A robot vacuum has a hinged lid over its dust bin and water tank. Take the robot's centre as datum, x forward, z above the floor, in mm.

The lid, its top at z 76, lies over a round recess of radius 147 whose edge is at z 73. In front it meets a fixed panel at x 55.4; a control strip with a round tip, 22 wide, reaches back from that panel to x 42. The deck below is at z 71, with ribs up to 72.9. Behind x -83.8, from y 8.6 to 106, it is open for the tank, and a rim round that opening stands up to z 72.

Two hinges turn about x 69, z 70.5. Their feet have holes for 2.2 mm thread-forming screws at x 36 and 44, y ±70, and their upper faces are at z 68.3, in slots through the deck that are 12.7 wide and run from x 30.5 to 74.5. The screws reach 5 above those faces. A push-push latch at x -128, y 0 has a sprung plunger at z 65.8 between two jaws that close across y. It lets go when the lid is pressed 1.3 further.

When the lid stands open, its free edge may take 9 N, at which the robot tips. Quantity: 60,000 a year.

The lid is a 2.5 mm ABS disc of radius 146, injection moulded. That is 1 mm inside the recess's edge, so the lid can dip when it is pressed, and 0.6 mm remain over the highest rib. It ends 0.8 mm behind the front panel and is notched round the strip's tip with 0.6 mm to spare. Its lower edge has a 1.5 mm chamfer, along the front and round the notch, to swing clear. About the hinge axis a square edge would run at a radius of 14.71 mm in front, and the panel's top edge, at z 76, stands at 14.67 mm. The 0.04 mm between them is less than the mouldings and the hinges' play vary, so some lids would catch. At the strip's tip a square edge would pass with 0.21 mm. The hinge pins, the hinge screws and the panel's screws each have 0.1 mm of play to a side, together 0.3 mm. The chamfer leaves 0.41 mm at both places.

9 N on the free edge, 215 mm from the hinge axis, makes 1.9 N m. Each hinge therefore gets two bosses in line with that lever. They reach down to z 68.3 and are cored 5.8 mm deep, so the screws stay clear of the visible face.

The striker is moulded on. Its neck is 2.4 mm thick and its arrow head 4 mm, for the jaws to hold; a slide in the mould forms the barbs. Its tip stands at z 65.8, on the plunger.

A low rib near the edge ends 1.5 mm above the deck. The latch gets its 1.3 mm of push, and then the rib takes a heavy hand. It is left out over the tank, whose rim would stop it after 0.5 mm.

The model, in OpenSCAD:

```openscad
// Lid.

$fn = 96;
eps = 0.01;

WALL = 2.5;
RIB = 1.4;
HEIGHT = 78;
DECK_Z = 71;  // under lid and front panel
DISC_R = 146;
DISC_Z = 76;
SEAM_X = 55;
SEAM_GAP = 0.8;
DISC_UNDER = DISC_Z - WALL;
DISC_FN = 360;
STRIP_TIP = 42;
STRIP_WIDE = [22, 36];  // width at its round tip and at the front edge
SWING_CHAMFER = 1.5;  // lets the lower edge pass the front panel and the strip
HINGE_Y = 70;
HINGE_FOOT = 68.3;
HINGE_SCREWS = [36, 44];
LATCH_X = -128;
LATCH_PUSH = 1.3;
STRIKER_Z = 65.8;  // its tip
STRIKER = [4, 2.4, 4];  // length, neck and head
TANK_X = -83.8;
TANK_Y = [8.6, 106];
SCREW_D = 2.2;
SCREW_PILOT = 1.75;

function polar(r, a, about = [0, 0]) = about + r * [cos(a), sin(a)];

// A convex outline, extruded upward and narrowing on its way.
module drafted(high, draft) {
    hull() {
        linear_extrude(eps) children();
        translate([0, 0, high - eps])
            linear_extrude(eps) offset(delta = -high * tan(draft)) children();
    }
}

module behind(x) {
    translate([-180, -180]) square([x + 180, 360]);
}

// A strip with a round tip that widens toward the front edge and runs on past it.
module wedge(tip, wide, grow = 0) {
    r = wide[0] / 2;
    x = tip + r;
    spread = atan2((wide[1] - wide[0]) / 2, DISC_R - x);
    start = polar(r + grow, 90 + spread, [x, 0]);
    end_x = DISC_R + 6;
    end_y = start[1] + (end_x - start[0]) * tan(spread);
    steps = 64;
    polygon([
        for (i = [0:steps])
            polar(r + grow, 90 + spread + i * (180 - 2 * spread) / steps, [x, 0]),
        [end_x, -end_y],
        [end_x, end_y]
    ]);
}

module top_disc() {
    round_r = 0.9;
    rotate_extrude($fn = DISC_FN)
        polygon([
            [0, DISC_UNDER],
            [DISC_R, DISC_UNDER],
            for (i = [0:12])
                polar(round_r, i * 7.5, [DISC_R - round_r, DISC_Z - round_r]),
            [0, DISC_Z]
        ]);
}

module ring_rib(r, foot) {
    rotate_extrude($fn = DISC_FN)
        polygon([
            [r + 0.1, foot],
            [r + RIB - 0.2, foot],
            [r + RIB - 0.1, DISC_UNDER],
            [r + RIB - 0.1, DISC_UNDER + eps],
            [r, DISC_UNDER + eps],
            [r, DISC_UNDER]
        ]);
}

// Everything behind the seam, chamfered along its lower edge.
module behind_seam() {
    front = SEAM_X - SEAM_GAP / 2;
    rotate([90, 0, 0])
        linear_extrude(360, center = true)
            polygon([
                [-180, DISC_UNDER - eps],
                [front - SWING_CHAMFER - eps, DISC_UNDER - eps],
                [front, DISC_UNDER + SWING_CHAMFER],
                [front, HEIGHT],
                [-180, HEIGHT]
            ]);
}

// The notch for the strip, flaring at the lower edge.
module notch() {
    translate([0, 0, DECK_Z])
        linear_extrude(HEIGHT - DECK_Z) wedge(STRIP_TIP, STRIP_WIDE, 0.6);
    hull() {
        translate([0, 0, DISC_UNDER - eps])
            linear_extrude(eps) wedge(STRIP_TIP, STRIP_WIDE, 0.6 + SWING_CHAMFER);
        translate([0, 0, DISC_UNDER + SWING_CHAMFER - eps])
            linear_extrude(eps) wedge(STRIP_TIP, STRIP_WIDE, 0.6);
    }
}

// The lower edge is chamfered along the front and round the notch, without the rim.
module plate() {
    difference() {
        intersection() {
            top_disc();
            behind_seam();
        }
        notch();
    }
}

// A rib that meets the deck when the latch is pressed.
module latch_rib() {
    intersection() {
        ring_rib(DISC_R - 2.2, DECK_Z + LATCH_PUSH + 0.2);
        translate([0, 0, DECK_Z])
            linear_extrude(HEIGHT - DECK_Z)
                difference() {
                    behind(-8);
                    translate([-181, TANK_Y[0] - 3])
                        square([TANK_X + 181, TANK_Y[1] - TANK_Y[0] + 6]);
                }
    }
}

module at_hinge_screws() {
    for (side = [1, -1], x = HINGE_SCREWS)
        translate([x, side * HINGE_Y, HINGE_FOOT]) children();
}

module screw_boss() {
    high = DISC_UNDER + 0.5 - HINGE_FOOT;
    r = SCREW_D + 0.3;
    cylinder(h = high, r1 = r, r2 = r + high * tan(0.7));
}

// A hole for a thread-forming screw, with a lead-in chamfer.
module screw_bore(deep = 5.8, lead = 0.3) {
    r = SCREW_PILOT / 2;
    rotate_extrude()
        polygon([
            [0, -eps],
            [r + lead, -eps],
            [r + lead, 0],
            [r, lead],
            [r - deep * tan(0.6), deep],
            [0, deep]
        ]);
}

module striker() {
    long = STRIKER[0];
    neck = STRIKER[1];
    head = STRIKER[2];
    shoulder = 0.2 / (head / 2 - neck / 2);  // slope of the head's upper side
    intersection() {
        translate([LATCH_X + long / 2, 0, 0])
            rotate([90, 0, -90]) {
                drafted(long, 0.6)
                    translate([-neck / 2, STRIKER_Z + 1.8])
                        square([neck, DISC_UNDER - STRIKER_Z - 1.8]);
                drafted(long, 0.6)
                    polygon([
                        [0, STRIKER_Z + 2.4 + shoulder * head / 2],
                        [-head / 2, STRIKER_Z + 2.4],
                        [-head / 2, STRIKER_Z + 1.8],
                        [-0.7, STRIKER_Z],
                        [0.7, STRIKER_Z],
                        [head / 2, STRIKER_Z + 1.8],
                        [head / 2, STRIKER_Z + 2.4]
                    ]);
            }
        translate([LATCH_X, 0, DISC_UNDER])
            mirror([0, 0, 1])
                drafted(DISC_UNDER - STRIKER_Z + 1, 0.6)
                    square([long, 2 * head], center = true);
    }
    translate([LATCH_X - long / 2 - 0.2, -neck / 2 - 0.2, DISC_UNDER - 0.5])
        cube([long + 0.4, neck + 0.4, 0.5 + eps]);
}

difference() {
    union() {
        plate();
        latch_rib();
        at_hinge_screws() screw_boss();
        striker();
    }
    at_hinge_screws() screw_bore();
}
```
